A supply lead of three 2.3 mm cores, side by side, leaves a robot through a grooved jaw, and this piece closes the jaw from above so that a 40 N pull stops there. With z outward from the robot and the origin on the lead's axis, the jaw is 20 mm wide, runs from z 22 to 30, has its top face at y 0.95, a groove 7.4 mm wide and 1.9 mm deep, and M2 threads at x ±6.8, z 26. The lead's socket, 12.8 mm wide and 5.4 mm high about the same axis, ends at z 15 and holds only by friction, so it must also be kept from backing out; the robot twists the lead as it rolls, and five are needed yearly.

A flat plate is enough to grip, because the groove below is 0.4 mm shallower than the cores. It covers the jaw at 20 x 8 mm and is 3 mm thick, with two screws close beside the cores. The lower outer edge is rounded to 2 mm, so that the cores bend over a curve when the lead is pulled upward or twisted.

A nose as wide as the groove reaches back from the plate to z 15.3. It stands 0.3 mm behind the socket, which can't work loose while the clamp is on. The nose is raised to clear the cores by 0.4 mm and runs up to the plate on a slope. The piece is ABS, printed solid on its back with the gripping face on top.

The part in CadQuery (millimetres):

```python
"""Tether clamp. The upper jaw, screwed down on the cores. Its nose stands behind the socket, which can't back out."""

import cadquery as cq

PLAY = 0.3  # between the socket's back and the nose
LEAD_IN = 0.4
M2_CLEAR = 2.4
MR30_SOCKET_L, MR30_PLUG_L, MR30_NOSE_L = 8, 13, 6
TETHER_D = 2.3
BOARD_STANDOFF = 6
SOCKET_BACK = MR30_PLUG_L - BOARD_STANDOFF + MR30_SOCKET_L  # how far the tether's socket stands out
JAW_AT, JAW_W, JAW_L, JAW_FLARE = SOCKET_BACK + MR30_NOSE_L + 1, 20, 8, 2  # the socket is laid in between inlet and jaw
JAW_GAP, GROOVE_ACROSS = 1.9, 3 * TETHER_D + 0.5  # the cores are squeezed by a sixth
CLAMP_T, CLAMP_SCREW_PITCH = 3, 13.6

land, top, end = JAW_GAP / 2, JAW_GAP / 2 + CLAMP_T, JAW_AT + JAW_L
nose, start = TETHER_D / 2 + LEAD_IN, SOCKET_BACK + PLAY

jaw = (
    cq.Workplane("YZ")
    .polyline([(land, JAW_AT), (top, JAW_AT), (top, end), (land, end)])
    .close()
    .extrude(JAW_W / 2, both=True)
    .edges("|X")
    .edges(">Z")
    .edges("<Y")
    .fillet(JAW_FLARE)
)
tongue = (
    cq.Workplane("YZ")
    .polyline([(land, JAW_AT), (nose, JAW_AT - JAW_FLARE), (nose, start), (top, start), (top, JAW_AT)])
    .close()
    .extrude(GROOVE_ACROSS / 2, both=True)
)
clamp = (
    jaw.union(tongue)
    .copyWorkplane(cq.Workplane("ZX", origin=(0, top, JAW_AT + JAW_L / 2)))
    .rarray(1, CLAMP_SCREW_PITCH, 1, 2)
    .hole(M2_CLEAR)
)

result = clamp
```
